- One pin of a nine-way encoder socket on a servo motor; 900,000 pins a year.
- The pins stand on a 2.4 mm grid in a glass-filled plastic cover. Each has a plain 1.09 mm hole through a wall about 4 mm thick.
- Outside, the plug takes 1.1 mm pins and needs at least 2 mm of straight length. A 5 mm high shroud surrounds them, and the tips must stay below its edge.
- Inside, thin leads (AWG 30) are soldered to six of the nine pins before the cover is closed.
- Plugging pushes the pin inward. It must not move.
- Carries up to 0.1 A at 5 V, and must make good contact after months in storage.

At 900,000 a year turning would waste metal and time, so the pin is headed from 1.1 mm brass wire in one blow, knurled on its shank and gilded against tarnish.

The blow gathers a collar 1.7 mm across and 0.6 mm high. It rests on the outside of the cover and takes the push of the plug, so the press fit doesn't have to. On the 2.4 mm grid, neighbouring collars are still 0.7 mm apart.

Above the collar the pin runs on for 3 mm. Its tip is 3.6 mm over the face, inside the shroud, and is tapered to lead into the plug; about 2.5 mm stays straight. The shank is 5 mm long: 4 mm for the wall, where the knurl bites, and 1 mm beyond it for the solder joint.

The model, in build123d:

```python
"""Signal contact."""

from build123d import *

SIGNAL_PIN = (1.1, 1.7, 3, 5)
COLLAR_H = 0.6


def section(*points):
    """Half of a turned section, from (radius, z) points."""
    with BuildSketch(Plane.XZ) as half:
        with BuildLine():
            Polyline(*points, close=True)
        make_face()
    return half.sketch


def contact_profile(wire, collar, nose, shank):
    """A pin whose collar stands on z = 0."""
    r, tip, c = wire / 2, COLLAR_H + nose, wire / 5
    return [(0, -shank), (r - c, -shank), (r, c - shank), (r, 0), (collar / 2, 0), (collar / 2, COLLAR_H), (r, COLLAR_H), (r, tip - 2 * c), (r - c, tip), (0, tip)]


with BuildPart() as pin:
    revolve(section(*contact_profile(*SIGNAL_PIN)), Axis.Z)

result = pin.part
```
